- Holds a caster's lower ball race to its top plate for life. Neither turns on the pin.
- The two sheets lie flat together, 2.5 mm each, with 8.2 mm holes.
- Above: the pin sits in a round dish with a 17 mm flat floor, 4.5 mm deep. Wood closes the dish at the top.
- Below: 9 mm of free height within 6 mm of the axis, before the wheel's tread.
- Load: at a door strip the race is pulled down with about 350 N, 16 mm off the axis. The sheets can pry on the edge of their seat, 8.5 mm off the axis.
- Access from both sides at assembly, before the wheel is in.
- Damp vans.
- 400,000 a year, in a shop without welding.

A rivet is the cheapest joint that never needs to come apart. Prying raises the pull to 350 x (16 + 8.5) / 8.5, about 1,010 N. Over an 8 mm shank that is 20 MPa, so soft cold-heading steel is enough, and it has to be soft to be swaged.

The head is 14 mm across and 2.8 mm high, which leaves 1.7 mm below the wood. It takes a wire length of only about 1.1 diameters, so it can be headed in one blow. The second head, 12 x 2.8 mm, is formed from about 6 mm of shank once the sheets are stacked, and it uses less than a third of the height below. Both rims are rounded to 1 mm. The pin is zinc-plated before it is set.

CAD program (FreeCAD, mm):

```python
"""Kingpin. Rivet as swaged through plate and lower race; z = 0 is under its head"""

import FreeCAD as App
import Part
from FreeCAD import Vector

SHEET = 2.5
PIN_D = 8
PIN_HEAD_D, PIN_TAIL_D, PIN_HEAD_H, PIN_EDGE_R = 14, 12, 2.8, 1

z_tail = -2 * SHEET - PIN_HEAD_H

head = Part.makeCylinder(PIN_HEAD_D / 2, PIN_HEAD_H)
shank = Part.makeCylinder(PIN_D / 2, 2 * SHEET, Vector(0, 0, -2 * SHEET))
tail = Part.makeCylinder(PIN_TAIL_D / 2, PIN_HEAD_H, Vector(0, 0, z_tail))
pin = shank.multiFuse([head, tail]).removeSplitter()

# outer rims of head and tail
rims = [
    edge
    for face in pin.Faces
    if min(abs(face.CenterOfMass.z - z) for z in (z_tail, PIN_HEAD_H)) < 1e-6
    for edge in face.Edges
]
pin = pin.makeFillet(PIN_EDGE_R, rims)

result = pin
Part.show(result)
```
